A delivery robot's screen tilts on a knuckle clamped between two side supports by an M8 bolt; this is the left one, 300 a year. Measured from the bolt's axis and the support's inner face, a 24 mm friction disc bears on that face round the bolt; a plate 130 mm below has M5 threads 48 and 78 mm forward and 22.5 mm outboard; and the neck's cover is screwed on 87 mm below and 29.5 mm outboard, against a surface that faces rearward 67 mm forward, with a 3 mm tapping screw that passes through and bites in a boss of the cover's front half, 69.5 mm forward. The cover leaves a radius of 23.5 mm round the axis, a rear wall sloping from 26 mm below the axis to 64 mm forward and 79 mm below, and a front wall 91 mm forward that leans back at 45° from 71 mm below. Both walls end 101 mm below the axis; under them the foot may reach rearward, beneath a deck. A hand leaning on the screen puts 50 N on the pivot, and the hinge slips at 1.5 N m a side. On the right side only, the 5.5 mm head of a pin in the knuckle, 16.5 mm from the axis, stops the tilt at 10° either way.

The pivot overhangs its foot, inside a narrow cover. A flat plate on edge is stiff that way, so I cut the support from 2.5 mm galvanised steel and fold out a foot and a tab. Both point outboard, which leaves the space between the supports to the knuckle and the cables.

Round the 8.2 mm bolt hole the plate is a 22 mm radius disc: it backs the whole friction disc and clears the cover by 1.5 mm. From there an arm slopes down and forward between the cover's walls.

The arm is narrowest, 17 to 18 mm, beside the tab. Just below it, 50 N in the worst direction along the plate has a 134 mm lever, and with the hinge's 1.5 N m gives about 60 MPa.

The foot is 34 mm wide with two 5.5 mm holes, and the tab has one 3.4 mm hole for the cover's screw. A curved slot, 5.6 mm wide, runs 16.5 mm from the pivot. On the right side it takes the stop pin; here it stays empty, and lets one blank serve both supports, folded opposite ways.

CAD program (CadQuery, mm):

```python
"""Left cheek, the support. From the bolt's axis x runs rearward and y up; z runs outboard from the inner face. The constants are places in the robot, with y forward and z up."""

import math

import cadquery as cq

RIM_Z = 1048
WALL = 2.5
PLATE_T = 4
TOP_Z = 1019
TOP_TOP = TOP_Z + PLATE_T
CLEAR = {3: 3.4, 4: 4.5, 5: 5.5, 6: 6.6, 8: 9, 10: 11}  # ISO 273 medium
TILT_AT, HEAD_TILT, TILT_RANGE = (98, 1153), 40, 10  # y and z of the hinge
KNUCKLE_W = 45
NECK_REAR = 160
NECK_FRONT = 192
NECK_KNEES = (1074, 1083)
NECK_SCREW_X = 53
NECK_SCREW_Z = 1066
CHEEK_T, CHEEK_R, CHEEK_FOOT, CHEEK_SCREW_X, CHEEK_SCREW_YS = 2.5, 22, 34, 46, (146, 176)
LINING_T = 1
PIVOT_D = 8
STOP_PIN_D = 3
STOP_PIN_R = 16.5
CHEEK_X = KNUCKLE_W / 2 + LINING_T


def polar(radius, angle):
    return radius * math.cos(math.radians(angle)), radius * math.sin(math.radians(angle))


def flange(start, end, t, high):
    """A square flange on a sheet at z = 0, bent at an inside radius of one thickness. Its outer face stands on the line from start to end, with the sheet to the left."""
    start, end = cq.Vector(*start), cq.Vector(*end)
    along = (end - start).normalized()
    return (
        cq.Workplane(cq.Plane(start, along.cross(cq.Vector(0, 0, 1)), along * -1))
        .moveTo(-2.5 * t, 0)
        .lineTo(-2 * t, 0)
        .tangentArcPoint((0, 2 * t), relative=False)
        .lineTo(0, high)
        .lineTo(-t, high)
        .lineTo(-t, 2 * t)
        .tangentArcPoint((-2 * t, t), relative=False)
        .lineTo(-2.5 * t, t)
        .close()
        .extrude(-(end - start).Length)
    )


TILT_Y, TILT_Z = TILT_AT
CHEEK_REAR, CHEEK_FRONT = NECK_REAR + 2 * WALL, NECK_FRONT - 4
CAP_HEADS = {3: (5.5, 3, 2.5), 5: (8.5, 5, 4), 6: (10, 6, 5), 8: (13, 8, 6), 10: (16, 10, 8)}  # ISO 4762
side = -1

y, z = lambda v: side * (v - TILT_Y), lambda v: v - TILT_Z
foot, tab, step = z(TOP_TOP), y(CHEEK_REAR), 2 * CHEEK_T
tab_low, tab_high, heel = z(NECK_SCREW_Z - 8), z(NECK_SCREW_Z + 8), CHEEK_SCREW_YS[0] - 9
root, crest = y(CHEEK_REAR + step), NECK_KNEES[1] - 3
pin = -90 - side * HEAD_TILT

plate = (
    cq.Workplane("XY")
    .polyline([(y(heel), foot + step), (y(CHEEK_FRONT), foot + step), (y(CHEEK_FRONT), z(crest)), (y(CHEEK_FRONT - (TILT_Z - crest)), 0), (0, 0), (0, -CHEEK_R),
               (root, tab_high), (root, z(RIM_Z - 2)), (y(heel), foot + 3 * step)])
    .close()
    .extrude(CHEEK_T)
    .edges(cq.selectors.NearestToPointSelector((y(CHEEK_FRONT), z(crest), CHEEK_T / 2)))
    .fillet(20)
)
plate = plate.union(cq.Workplane("XY").circle(CHEEK_R).extrude(CHEEK_T))
plate = plate.cut(cq.Workplane("XY").circle(PIVOT_D / 2 + 0.1).extrude(CHEEK_T))

slot_w = CAP_HEADS[STOP_PIN_D][0] + 0.1
inner, outer = STOP_PIN_R - slot_w / 2, STOP_PIN_R + slot_w / 2
slot = (
    cq.Workplane("XY")
    .moveTo(*polar(inner, pin - TILT_RANGE))
    .threePointArc(polar(inner, pin), polar(inner, pin + TILT_RANGE))
    .tangentArcPoint(polar(outer, pin + TILT_RANGE), relative=False)
    .threePointArc(polar(outer, pin), polar(outer, pin - TILT_RANGE))
    .tangentArcPoint(polar(inner, pin - TILT_RANGE), relative=False)
    .close()
    .extrude(CHEEK_T)
)
plate = plate.cut(slot)

plate = plate.union(flange(*[(y(heel), foot), (y(CHEEK_FRONT), foot)][::side], CHEEK_T, CHEEK_FOOT))
plate = plate.union(flange(*[(tab, tab_high - 2), (tab, tab_low)][::side], CHEEK_T, NECK_SCREW_X + 6 - CHEEK_X))

foot_holes = (
    cq.Workplane("XZ", origin=(0, foot, 0))
    .pushPoints([(y(v), CHEEK_SCREW_X - CHEEK_X) for v in CHEEK_SCREW_YS])
    .circle(CLEAR[5] / 2)
    .extrude(step, both=True)
)
tab_hole = (
    cq.Workplane("YZ", origin=(tab, 0, 0))
    .center(z(NECK_SCREW_Z), NECK_SCREW_X - CHEEK_X)
    .circle(CLEAR[3] / 2)
    .extrude(step, both=True)
)

result = plate.cut(foot_holes).cut(tab_hole)
```
